- Closes the blind end of a hydraulic cylinder and joins it to its mounting eye.
- All lengths run from the eye's pin axis along the cylinder.
- Eye: a steel ring, 48 mm outside, with a centring hole 6 mm wide and 3 mm deep facing the cylinder.
- Barrel: steel tube, 38 mm outside and 30 mm bore, its end face at 40 mm.
- An oil port 10 mm wide enters the barrel's side, centred at 56 mm.
- The piston must come to rest with its face at 61.9 mm, and oil must still reach it there. The face has two 4 mm spanner holes, 22 mm apart.
- Pressure 160 bar, so up to 11.3 kN along the axis.
- 60 a year, painted, used outdoors.

One turned piece can be plug, neck and piston stop, which saves a separate stop inside the barrel. It is S355 bar, because it is welded at both ends.

A 5.9 mm pin centres it in the eye. A 16 mm neck carries the force: 11,300 N / 201 mm² = 56 MPa. A cone then widens to the barrel's 38 mm, so the weld joins equal diameters. A spigot 29.7 mm wide and 6 mm long lines the barrel up for welding.

The port ends at 61 mm, so a piston stopping 1 mm deeper would start to cover it. An 18 mm nose therefore runs on to 61.9 mm and stops the piston just past the port. It leaves a 6 mm ring of space for oil all round, and it is narrow enough to press between the spanner holes.

CAD program (FreeCAD, mm):

```python
"""Cylinder base. About the top pin; its nose is the piston's stop."""

import FreeCAD as App
import Part
from FreeCAD import Vector
from math import hypot

T12 = 12.7
HEAD_X = 135
HEAD_BACK = HEAD_X + T12
HINGE_X = 122
HINGE_Z = 68
LEVER = (35, 50)
LEVER_Z = -99
TOP_PIN, ROD_PIN = (299, 531), (HEAD_BACK + LEVER[0] / 2, LEVER_Z)
OPEN = hypot(TOP_PIN[0] - ROD_PIN[0], TOP_PIN[1] - ROD_PIN[1])
STROKE = OPEN - hypot(TOP_PIN[0] - (HINGE_X + HINGE_Z - ROD_PIN[1]), TOP_PIN[1] - (HINGE_Z + ROD_PIN[0] - HINGE_X))
BORE = 30
BARREL_D = 38
BARREL_Z = 40
BARREL_LONG = 322
BASE_EYE_D = 48
STUB_D = 16
STUB_PIN = 6
STUB_IN = 3
GLAND_IN = 30
PISTON_LONG = 46
GLAND_Z = BARREL_Z + BARREL_LONG - GLAND_IN
PISTON_Z = GLAND_Z - PISTON_LONG


def turned(*profile):
    """The outline (r, z), revolved about z."""
    points = [Vector(r, 0, z) for r, z in profile]
    face = Part.Face(Part.makePolygon(points + points[:1]))
    return face.revolve(Vector(0, 0, 0), Vector(0, 0, 1), 360)


rim, pin, stop, r = BASE_EYE_D / 2, STUB_PIN / 2 - 0.05, PISTON_Z - STROKE, BORE / 2 - 0.15

result = turned((0, rim - STUB_IN), (pin, rim - STUB_IN), (pin, rim), (STUB_D / 2, rim), (STUB_D / 2, rim + 2), (BARREL_D / 2, BARREL_Z - 5),
                (BARREL_D / 2, BARREL_Z), (r, BARREL_Z), (r, BARREL_Z + 6), (9, BARREL_Z + 6), (9, stop), (0, stop))
Part.show(result)
```
